If a safe's lock is punched off, a sprung pin must drop and block the boltwork. This part guides the pin, and must stay on the door when the lock and its mounting plate are gone.

The pin is vertical, 10 in diameter, with its axis 30 behind the door plate. Heights are from its tip when set. A 16 mm collar on the pin, with its underside at 17.5, carries a spring 13 in diameter, which needs a fixed seat at 53.5. The pin must stop after dropping 13. The boltwork then pushes it sideways with 920 N, about 5 below the datum.

A shield's edge lies at height 0, and the lock's catch passes above 62.5. Sideways there is room from 14 on the lock's side to 22 on the other; to the rear, 42 behind the door plate. 2,000 a year.

Two bearings, a spring seat and a stop can all come from one folded strip. I use 3 mm S235, 20 wide, laser cut and bent to a U, with its web welded to the door plate itself.

The legs do the rest. The upper one has its inner face at 53.5 and seats the spring. The lower one has its inner face at 4.5, so the collar lands on it after 13. Overall the U is 55 high, from 1.5 to 56.5, clear of the shield and the catch. Both legs have a 10.5 mm hole, which lets the pin fall freely.

The side load levers on the lower leg: 920 N x 60 / 52 = 1,060 N. At 27 from the web this bends the leg across its 20 mm width with 29 N m, or 143 MPa. The legs reach 40 from the door, which leaves nearly 5 of steel behind the holes.

The model, in CadQuery:

```python
"""Relocker guide. Welded to the door itself, so that it stays when the lock or the lock's plate is punched off.

Y is up and Z points to the outside of the door. The origin is the middle of the web, on the door plate's inner face,
29 above the tip of the set pin. RELOCK_Y is measured from the door plate's outer face.
"""

import cadquery as cq

DOOR_T = 12
RELOCK_Y = 42
RELOCK_D = 10
YOKE_W = 20
YOKE_H = 55
YOKE_T = 3


def rounded(width, length, height, r):
    """A block standing on the XY plane, its two top edges along X rounded at radius r."""
    return (
        cq.Workplane("XY")
        .box(width, length, height, centered=(True, True, False))
        .edges("|X and >Z")
        .fillet(r)
    )


z = DOOR_T - RELOCK_Y
leg = 10 - z
guide = (
    rounded(YOKE_W, YOKE_H, leg, 2 * YOKE_T)
    .cut(rounded(YOKE_W, YOKE_H - 2 * YOKE_T, leg - YOKE_T, YOKE_T))
    .translate((0, 0, -leg))
)
bolt_hole = (
    cq.Workplane("XZ", origin=(0, 0, z))
    .circle(RELOCK_D / 2 + 0.25)
    .extrude(YOKE_H, both=True)
)

result = guide.cut(bolt_hole)
```
